Customers hang their own small instruments at the bow of an underwater vehicle. This part holds one of them at the end of an arm.

Datum: the instrument's upright axis.

- The instrument is round, 44 mm across, and weighs up to 0.5 kg in air. It must go in and out with one hand key, without scratches.
- The arm is a flat bar that lies on top of this part. Its two M4 clearance holes are 41 and 57 mm from the axis, on one line.
- A sonar head 52 mm across stands 75 mm away, axis to axis, on the side away from the arm. Its lead leaves sideways at this part's level, through a stub 9 mm thick, which on the vehicle's port side comes within 40 mm of the datum.
- Fresh and salt water, down to 300 m.

We need 80 a year.

A split ring with one pinch screw meets the single-key demand. I mill it from 10 mm acetal, which does not corrode, is soft enough to spare the instrument's finish, and bends enough to close on it.

The bore is 44 mm with 8 mm of wall round the free side. A 2.5 mm slit opens the ring beside its tail, 14 mm off the centre line, so the tail itself stays whole. An M4 screw crosses the slit and bites in a thread 15 mm long, which suits a plastic.

The tail is 19 mm wide and has two M4 threads through its full thickness, at 41 and 57 mm from the axis. The arm's screws go straight into them from above, and no nuts are needed under water. The load is only 5 N. The free side reaches only about 30 mm from the axis, so it clears the sonar, whose near side is 49 mm away, and the stub of the sonar's lead, at 40 mm.

The model, in FreeCAD:

```python
"""Instrument ring."""

import math

import FreeCAD as App
import Part
from FreeCAD import Vector

UP = Vector(0, 0, 1)
DOWN = Vector(0, 0, -1)
FORE = Vector(0, -1, 0)
PITCH = {3: 0.5, 4: 0.7, 5: 0.8, 6: 1, 7: 0.75, 8: 1.25}
CLEAR = {3: 3.4, 4: 4.5, 5: 5.5, 6: 6.6, 8: 9}


def drilled(at, along, d, depth):
    """A drilled hole with its drill point."""
    return [Part.makeCylinder(d / 2, depth, at, along),
            Part.makeCone(d / 2, 0, 0.3 * d, at + along * depth, along)]


def tapped(at, along, size, thread):
    """A tapped hole, drilled three pitches deeper than its thread."""
    d = round(size - PITCH[size] + 0.01, 1)
    return drilled(at, along, d, thread + 3 * PITCH[size]) + [Part.makeCylinder(size / 2, thread, at, along)]


ARM_T = 10
ARM_REACH = 159
ARM_SCREWS = (102, 118)
RING_BORE, RING_SLIT, RING_PINCH_X = 44, 2.5, -27
RING_OUTLINE = [(30, -30, 29), (30, 30, 29), (-33, 30, 3), (-33, 7, 4.5), (-64, 7, 3), (-64, -12, 3), (-33, -12, 4.5), (-33, -30, 12)]
RING_SLIT_V = 14
RING_HOLES = [*[tapped(Vector(x - ARM_REACH, 0, ARM_T), DOWN, 4, ARM_T + 2) for x in ARM_SCREWS],
              drilled(Vector(RING_PINCH_X, 30, ARM_T / 2), FORE, CLEAR[4], 30 - RING_SLIT_V),
              tapped(Vector(RING_PINCH_X, RING_SLIT_V - RING_SLIT / 2, ARM_T / 2), FORE, 4, 15)]


def outline(corners):
    """A polygon whose corners are rounded."""
    points = [Vector(u, v, 0) for u, v, size in corners]
    arcs = []
    for i, (u, v, size) in enumerate(corners):
        corner = points[i]
        back = (points[i - 1] - corner).normalize()
        ahead = (points[(i + 1) % len(points)] - corner).normalize()
        half = back.getAngle(ahead) / 2
        setback = size / math.tan(half)
        middle = (back + ahead).normalize() * (size / math.sin(half) - size)
        arcs.append((corner + back * setback, corner + middle, corner + ahead * setback))
    edges = []
    for i, (start, middle, end) in enumerate(arcs):
        edges.append(Part.Arc(start, middle, end).toShape())
        edges.append(Part.LineSegment(end, arcs[(i + 1) % len(arcs)][0]).toShape())
    return Part.Face(Part.Wire(edges))


thickness = ARM_T

piece = outline(RING_OUTLINE).extrude(UP * thickness)
piece = piece.cut(Part.makeCylinder(RING_BORE / 2, thickness))
piece = piece.cut(Part.makeBox(26, RING_SLIT, thickness, Vector(RING_PINCH_X - 13, RING_SLIT_V - RING_SLIT / 2, 0)))
for hole in RING_HOLES:
    for tool in hole:
        piece = piece.cut(tool)

result = piece.removeSplitter()
Part.show(result)
```
